This shell is the visible outside of a toy dog's right front leg, from shoulder to paw. An inner shell carries the pivot and the drive; the two are permanently joined into one hollow limb.

Datum: the pivot, 46.5 mm above the floor and 41.5 mm from the dog's middle plane; x toward the tail, y up.
- The shells meet on a plane through the datum that leans outward by 1 in 10 going down.
- The inner shell has two pegs, about 2 mm across and 3.5 mm proud of that plane, at (5, 7) and (-22, -33). They point straight outward, square to the middle plane.
- The inner shell's rim carries the energy director for the weld, a ridge 0.7 mm wide and 0.4 mm high along its middle. This shell's rim is flat. The model below still lacks the ridge on the inner shell.
- Nothing may lie more than 70 mm from the middle plane.
- A child may push or pull the toes with 45 N.
- The outside must be smooth, with no screws, holes or sharp edges.

No screw may show, so the shell is made for ultrasonic welding to its partner, and ABS welds well to itself. Injection moulding gives the full, rounded shoulder and paw in one piece with a 1.8 mm wall; hollow, it stays light.

Inside there are only two bosses, 4.2 mm across, with blind holes for the pegs. The holes run in the pegs' own direction and not square to the leaning seam, so the shells close in one straight movement. They are blind, so no hole shows outside. Holes that ended 9 mm from the seam would leave about 4 mm of solid ABS behind the skin at the shoulder and 5 mm at the paw, against a wall of 1.8 mm, and it would sink as it cools and leave a dimple outside. So the holes end 10.5 mm from the seam at the shoulder and 11.5 mm at the paw, which leaves about 2.5 mm over the middle of each hole and, as the skin slopes there, roughly the wall's own thickness at the hole's edge; any deeper would thin the skin. Their draft is reckoned from the seam, so the depth doesn't loosen them on the pegs. The bosses stop 0.4 mm short of the seam, which lets the rims meet first and take the weld all round.

At the paw the shell stands out about 18 mm beyond the datum, or 60 mm from the dog's middle plane, well within the 70 allowed.

The part in CadQuery (millimetres):

```python
"""Right front leg outer."""

import math
import cadquery as cq

THIN = 1.8
DRAFT = 1
FRONT_LEG = dict(
    lobes=((-1.7, -4.2, 20.6, 17.7, 45, 16, 6.2, 0, 2.3), (-11, -16, 21, 12.8, 64, 13.3, 5, 0, 2.2), (-22, -33, 15.3, 9.7, 5, 12.5, 9, 0, 2.8),
           (-34, -32.7, 9.5, 9.5, 0, 6.5, 6.5, 0, 2.3), (-29, -34, 11.5, 8.4, 3, 15, 14, 6.5, 2.3)),
    spine=((-31, -33), (-12, -29), (-1, -3)), heading=(20, 55), splay=0.1, pegs=((5, 7), (-22, -33)))
PEG, PEG_BOSS = 2, 4.2  # locating pegs in welded shells
PEG_HOLES = 10.5, 11.5  # where their holes end, from the seam, at shoulder and paw: deep enough that no thick ABS sinks behind the skin


def polar(at, r, angle):
    return at[0] + r * math.cos(math.radians(angle)), at[1] + r * math.sin(math.radians(angle))


def lean(z0, z1, draft):
    return abs(z1 - z0) * math.tan(math.radians(draft))


def rod(at, d, z0, z1, draft=DRAFT):
    """A boss, or the pin that forms a hole: d across at its tip z0, growing with the draft toward z1."""
    return cq.Solid.makeCone(d / 2, d / 2 + lean(z0, z1, draft), abs(z1 - z0), cq.Vector(*at, z0), cq.Vector(0, 0, z1 - z0))


def lofted(rings, tolerance):
    """A solid under a smooth surface through open rings of points."""
    for ring in (rings[0], rings[-1]):
        middle = sum(ring, cq.Vector()) / len(ring)
        normal = sum(((a - middle).cross(b - middle) for a, b in zip(ring, ring[1:])), cq.Vector()).normalized()
        ring[:] = [p - normal * (p - middle).dot(normal) for p in ring]
    surface = cq.Face.makeSplineApprox(rings, tol=tolerance, minDeg=3)
    first, last, one, other = sorted(surface.Edges(), key=lambda e: e.Length())
    ends = [cq.Face.makeFromWires(cq.Wire.assembleEdges([e, cq.Edge.makeLine(e.endPoint(), e.startPoint())])) for e in (first, last)]
    base = cq.Face.makeRuledSurface(one.trim(0, 1), other.trim(0, 1))  # both run the same way along the leg
    return cq.Solid.makeSolid(cq.Shell.makeShell([surface, base, *ends]))


def limb(leg, wall=0):
    """The outer side of a leg, less a wall all round: its lobes flow together."""
    lobes = [(x, y, a - wall, b - wall, *polar((0, 0), 1, tilt), *rest) for x, y, a, b, tilt, *rest in leg["lobes"]]

    def within(x, y, z):
        total = 0
        for cx, cy, a, b, c, s, outer, inner, toe, n in lobes:
            thick = outer if z > 0 else inner
            r, u, v = toe or thick, (x - cx) * c + (y - cy) * s, (y - cy) * c - (x - cx) * s
            total += (abs(u / a) ** n + abs(v / b) ** n + (max(abs(z) - thick + r, 0) / (r - wall)) ** n + 1e-6) ** (-20 / n)
        return total > 1

    def reach(t, cone, turn):
        x, y = [(1 - t) ** 2 * p + 2 * t * (1 - t) * q + t * t * r for p, q, r in zip(*leg["spine"])]
        (ahead, out), (across, up) = polar((0, 0), 1, cone), polar((0, 0), 1, turn)
        ux, uy = polar((0, 0), 1, leg["heading"][0] * (1 - t) + leg["heading"][1] * t)
        dx, dy, dz, near, far = ux * ahead - uy * out * across, uy * ahead + ux * out * across, 0.65 * out * up, 0, 40
        while far - near > 0.002:
            r = (near + far) / 2
            near, far = (r, far) if within(x + dx * r, y + dy * r, dz * r) else (near, r)
        return cq.Vector(x + dx * r, y + dy * r, dz * r - leg["splay"] * (y + dy * r))

    stations = [(0, 176 - 86 * k / 24) for k in range(24)] + [(k / 44, 90) for k in range(44)] + [(1, 90 - 86 * k / 14) for k in range(15)]
    rings = [[reach(t, cone, 5 * k) for k in range(-6, 43)] for t, cone in stations]
    for _ in range(4):  # creases become fillets
        rings = [list(r) for r in zip(*[[line[0], *((a + b * 2 + c) / 4 for a, b, c in zip(line, line[1:], line[2:])), line[-1]] for line in rings])]
    return lofted(rings, 0.07)


def leg_side(leg):
    """All that lies on the outer side of a leg's splayed seam."""
    return (
        cq.Workplane("XY")
        .box(400, 400, 200, centered=(True, True, False))
        .rotate((0, 0, 0), (1, 0, 0), -math.degrees(math.atan(leg["splay"])))
    )


def leg_shell(leg):
    """The outer shell of a left leg, about its pivot."""
    pegs = [(at, -leg["splay"] * at[1]) for at in leg["pegs"]]
    room = cq.Workplane(obj=limb(leg, THIN))
    for at, z in pegs:
        room = room.cut(cq.Workplane(obj=rod(at, PEG_BOSS, z + 0.4, z + 25)))
    shell = cq.Workplane(obj=limb(leg)).intersect(leg_side(leg)).cut(room)
    # each hole is PEG + 0.21 across at the seam, whatever its depth
    for (at, z), depth in zip(pegs, PEG_HOLES):
        shell = shell.cut(cq.Workplane(obj=rod(at, PEG + 0.21 - 2 * lean(0, depth, DRAFT), z + depth, z - 1)))
    return shell


result = leg_shell(FRONT_LEG).mirror("XY")
```
